Inside a hand-driven position counter, one intermediate gear links the screw's drive to the first number wheel, which must turn twice for each turn of the screw.

Distances run along the gear's own axle from the plane of the screw axis.
- Axle: fixed steel wire, 2.5 mm, between two plastic cheeks whose faces are at -13.0 and +10.6 mm.
- Driver: steel gear on the screw, 24 teeth, normal module 0.5, 45° right-hand helix, 4 mm wide. Its shaft crosses at 90°, 11.31 mm away.
- Driven: number wheel with 27 spur teeth, module 0.5, from -12.7 to -11.0 mm, on a parallel axle 11.25 mm away.
- From -11.0 mm onward the number drums, 15 mm in diameter, fill that neighbouring axle.

It turns both ways at up to 300 rpm with very light torque, and never sees oil. The shop has no moulds with rotating cores. 2,000 a year.

The centre distances settle the teeth. At 11.31 mm a 24-tooth driver needs 8 helical teeth, and at 11.25 mm a 27-tooth wheel needs 18 spur teeth. The ratio is 24/8 × 18/27 = 2.

A 45° helix cannot be pulled straight out of a mould, so the gear is turned from acetal and hobbed. Acetal runs dry on steel wire. The body between the gears is 4.3 mm in diameter, just under the helical root of 4.4 mm, so the hob runs out freely.

The helical teeth are 4 mm wide and centred over the screw. Their tips clear the drums by 0.4 mm. The spur is 1.2 mm wide and lies within the wheel's 1.7 mm.

A 45° helix pushes endwise about as hard as it turns. The body therefore stands 0.2 mm proud of the spur, so the rubbing happens within a 2.15 mm radius and costs less torque than on the face of the spur teeth. The length of 23.2 mm leaves 0.4 mm of end play.

The part in CadQuery (millimetres):

```python
"""Lay gear, with its axle along z; z = 0 is its end at -12.8 mm from the plane of the screw axis."""

from math import acos, cos, degrees, pi, radians, sin, sqrt, tan
import cadquery as cq

GAP = 0.1
MODULE, PRESSURE, BACKLASH = 0.5, 20, 0.06  # backlash off each tooth
CROSS_TEETH = 8
HELIX = 45
HELICAL_W = 4
LAY_TEETH = 18
LAY_W = 1.2
LAY_D = 4.3
BOSS_L = 0.2  # takes the gears' end thrust near their axles
AXLE_D = 2.5
WHEEL_PITCH = 5
TENTHS_L = 8.4
STACK_FROM = -12.9
STACK_L = TENTHS_L + 3 * WHEEL_PITCH
LAY_FROM, LAY_L = STACK_FROM + GAP, STACK_L - 2 * GAP


def pitch_radius(teeth, helix=0):
    return MODULE * teeth / cos(radians(helix)) / 2


def gear(teeth, width, helix=0):
    """Involute gear on z = 0, right-handed, with a tooth on +x at mid-width."""
    pitch = pitch_radius(teeth, helix)
    base = pitch / sqrt(1 + (tan(radians(PRESSURE)) / cos(radians(helix))) ** 2)
    root, tip = pitch - 1.25 * MODULE, pitch + MODULE
    twist = degrees(width * tan(radians(helix)) / pitch)

    def involute(r):
        angle = acos(min(1, base / r))
        return tan(angle) - angle

    def polar(r, angle):
        return r * cos(angle), r * sin(angle)

    def flank(r, side, turn):
        angle = (pi / 2 - BACKLASH / MODULE) / teeth + involute(pitch) - involute(r)
        return polar(r, turn + side * angle)

    # flanks are radial from the root to the base circle
    step = 2 * pi / teeth
    start = -radians(twist) / 2
    middle = (base + tip) / 2
    section = cq.Workplane("XY").moveTo(*flank(root, -1, start))
    for k in range(teeth):
        turn = start + k * step
        section = (
            section.lineTo(*flank(base, -1, turn))
            .threePointArc(flank(middle, -1, turn), flank(tip, -1, turn))
            .threePointArc(polar(tip, turn), flank(tip, 1, turn))
            .threePointArc(flank(middle, 1, turn), flank(base, 1, turn))
            .lineTo(*flank(root, 1, turn))
            .threePointArc(polar(root, turn + step / 2), flank(root, -1, turn + step))
        )
    section = section.close()
    if helix:
        return section.twistExtrude(width, twist)
    return section.extrude(width)


result = (
    cq.Workplane("XY")
    .circle(LAY_D / 2)
    .extrude(LAY_L)
    .union(gear(LAY_TEETH, LAY_W).translate((0, 0, BOSS_L)))
    .union(
        gear(CROSS_TEETH, HELICAL_W, helix=HELIX).translate(
            (0, 0, -LAY_FROM - HELICAL_W / 2)
        )
    )
    .faces(">Z")
    .workplane()
    .hole(AXLE_D + GAP)
)
```
